In a bench-top gear motor that must stay quiet, this wheel takes the drive from the motor's pinion and passes it to a small steel pinion on the same axis. Datum: its front face, against the steel pinion's shoulder.

- Motor pinion: 10 teeth, module 0.4, 20°, shifted out by 0.4 module, 7 mm away. The ratio is 2.5:1.
- Steel pinion: behind its shoulder, its ten teeth continue as stubs 4.14 mm across and end at 2.0 mm. The two must turn as one and never part.
- A thrust washer runs right behind, so nothing may stand beyond 2.0 mm.
- A fixed flange 8 mm across has its centre 10 mm from this axis.
- 1,800 rpm, both ways; 13 N on a tooth in a jam.
- Greased, indoors; 50,000 a year.

Quiet running at 1,800 rpm and a light tooth load point to brass. In a jam, 13 N at the tip of a 2 mm wide tooth gives about 105 MPa at its root.

The ratio sets 25 teeth. They are shifted in by 0.4 module to match the pinion, so the centre distance stays 7 mm. The wheel is then 10.48 mm across and clears the fixed flange by 0.76 mm. Its teeth are thinned by 0.06 mm for backlash.

The blank is turned, broached and hobbed. The broached hole follows the ten stub teeth, so torque passes from flank to flank without a key. The floors of its ten slots are rounded to a 4.12 mm circle, which leaves a light press of 0.02 mm on the round 4.14 mm stubs. Flat floors between the same corners would lie only 4.06 mm apart at the middle. That would be a press of up to 0.08 mm, too heavy for a small brass wheel that must run true. A countersink at the back, 0.3 mm deep at the stubs' tips, gives the stubs' ends room to be staked over without standing proud toward the washer.

CAD program (CadQuery, mm):

```python
"""First wheel."""

import math
import cadquery as cq

PIN_D = 2
MODULE, PRESSURE_ANGLE, SHIFT, ROOT_R = 0.4, 20, 0.4, 0.12
PINION_TEETH = (10, 10, 12, 10)  # motor pinion, then clusters 1 to 3
WHEEL_TEETH = (25, 30, 28, 40)  # clusters 1 to 3, then the output
WHEEL_W = (2, 2, 2.5, 4)
WHEEL_BACKLASH = 0.06
STUB_H = 0.4  # pinion teeth are turned down to this height, as the spline that carries the wheel
FLARE = 0.3


def polar(radius, degrees):
    return cq.Vector(radius * math.cos(math.radians(degrees)), radius * math.sin(math.radians(degrees)), 0)


def tip_d(teeth, shift):
    return MODULE * (teeth + 2 + 2 * shift)


def root_d(teeth, shift):
    return MODULE * (teeth - 2.5 + 2 * shift)


def stub_d(teeth):
    return root_d(teeth, SHIFT) + 2 * STUB_H


def half_tooth(teeth, shift, backlash, radius):
    """Half the angle that an involute tooth takes up at this radius."""
    pressure = math.radians(PRESSURE_ANGLE)
    base = MODULE * teeth / 2 * math.cos(pressure)
    roll = math.acos(min(base / radius, 1))
    thick = MODULE * (math.pi / 2 + 2 * shift * math.tan(pressure)) - backlash
    return math.degrees(thick / (MODULE * teeth) + math.tan(pressure) - pressure - math.tan(roll) + roll)


def gear_outline(teeth, shift, backlash):
    """Involute teeth, the first on x."""
    tip, root = tip_d(teeth, shift) / 2, root_d(teeth, shift) / 2
    start = MODULE * teeth / 2 * math.cos(math.radians(PRESSURE_ANGLE))
    flank = [(r, half_tooth(teeth, shift, backlash, r)) for r in (start + (tip - start) * f for f in (0, 0.1, 0.3, 0.6, 1))]
    pitch, foot, top = 360 / teeth, flank[0][1], flank[-1][1]
    toe = foot + math.degrees(ROOT_R / root)

    def side_edges(side):
        neck = polar(root + ROOT_R, side * foot)
        return [
            cq.Edge.makeTangentArc(neck, polar(-1, side * foot), polar(root, side * toe)),
            cq.Edge.makeLine(polar(start, side * foot), neck),
            cq.Edge.makeSpline([polar(r, side * a) for r, a in flank]),
        ]

    tooth = [
        *side_edges(-1),
        cq.Edge.makeThreePointArc(polar(tip, -top), polar(tip, 0), polar(tip, top)),
        *reversed(side_edges(1)),
        cq.Edge.makeThreePointArc(polar(root, toe), polar(root, pitch / 2), polar(root, pitch - toe)),
    ]
    return cq.Wire.assembleEdges(
        [edge.rotate(cq.Vector(0, 0, 0), cq.Vector(0, 0, 1), k * pitch) for k in range(teeth) for edge in tooth]
    )


def spline_corners(teeth):
    """The hole that a wheel has for the stub teeth of its pinion."""
    root, stub = root_d(teeth, SHIFT) / 2 + 0.05, stub_d(teeth) / 2
    half = [(r, half_tooth(teeth, SHIFT, 0, r)) for r in (root, (root + stub) / 2, stub, stub + 0.1)]  # runs on past the stubs, for a circle to cut the floors
    tooth = [(r, -a) for r, a in half] + half[::-1]
    return [polar(r, k * 360 / teeth + a) for k in range(teeth) for r, a in tooth]


cluster = 1

width, teeth = WHEEL_W[cluster - 1], PINION_TEETH[cluster]
spline_hole = (
    cq.Workplane("XY")
    .polyline(spline_corners(teeth))
    .close()
    .extrude(width)
    .intersect(cq.Workplane("XY").circle(stub_d(teeth) / 2).extrude(width))  # round floors, for a light press on the round stubs
)
wheel = (
    cq.Workplane("XY")
    .add(gear_outline(WHEEL_TEETH[cluster - 1], -SHIFT, WHEEL_BACKLASH))
    .toPending()
    .extrude(width)
    .cut(spline_hole)
    .faces(">Z")
    .workplane(origin=(0, 0, width))
    .cskHole(PIN_D, stub_d(teeth) + 2 * FLARE, 90, width)
)

result = wheel
```
